- Goes into the front end of a drone's boom pole, where the spray head is bolted on.
- The pole is aluminium tube, 25 mm outside with a 1.2 mm wall.
- Two M4 bolts cross it on the diameter, 14 and 40 mm from its end, and are tightened with lock nuts. They must not flatten the tube.
- The open end must be shut against water.
- Up to 20 mm may stand out of the pole.
- The head weighs 1.2 kg on two poles and may take a 50 N knock.
- 120 a year.

A 1.2 mm wall gives way under a tightened bolt unless something inside holds it apart. The core is a solid plug of printed PA12, which doesn't corrode in a wet aluminium tube. At 120 a year no mould is worth making.

It is 22.3 mm in diameter in a 22.6 mm bore, so it slides in by hand yet supports the wall as soon as the bolts pull. It reaches 54 mm into the pole, 14 mm past the farther bolt's centre, so that hole isn't near an edge.

Both cross holes are 4.5 mm. A 25 mm flange, 2 mm thick, covers the cut end of the tube and sets the depth, so the holes line up once the core is turned. The inner end tapers by 1 mm to start it in the bore. It is printed standing on its flange.

Pushed in dry, the core doesn't shut out water: 0.15 mm stays open all round it, nothing seals the flange, and the bolt holes lead into the same gap. So its whole shank and the underside of the flange are coated with neutral-cure silicone, which doesn't attack aluminium, before it is pushed in. More than 10 mm of coated shank lies beyond the farther bolt hole, and stops water that comes in by the holes. Once the core is turned into line, the bolt holes and the flange's rim are wiped clear before the silicone sets.

The part in OpenSCAD (millimetres):

```openscad
// Pole core.

$fn = 96;

CLEAR = 4.5;  // M4
POLE_D = 25;
POLE_WALL = 1.2;
POLE_IN_HEAD = 56;
HEAD_BOLT_Y = [16, 42];

depths = [for (y = HEAD_BOLT_Y) POLE_IN_HEAD - y];

bore = POLE_D - 2 * POLE_WALL - 0.3;
end = -max(depths) - 14;

// Half the section of a turned piece, given as [diameter, z], revolved about z.
module turned(outside) {
    last = len(outside) - 1;
    rotate_extrude()
        polygon([
            [0, outside[0][1]],
            for (p = outside) [p[0] / 2, p[1]],
            [0, outside[last][1]]
        ]);
}

// bedded in silicone, which fills the gap round the shank and seals the flange
difference() {
    turned([
        [bore - 2, end],
        [bore, end + 1],
        [bore, 0],
        [POLE_D, 0],
        [POLE_D, 1],
        [POLE_D - 2, 2]
    ]);
    for (depth = depths)
        translate([0, 0, -depth])
            rotate([90, 0, 0])
                cylinder(d = CLEAR, h = 2 * POLE_D, center = true);
}
```
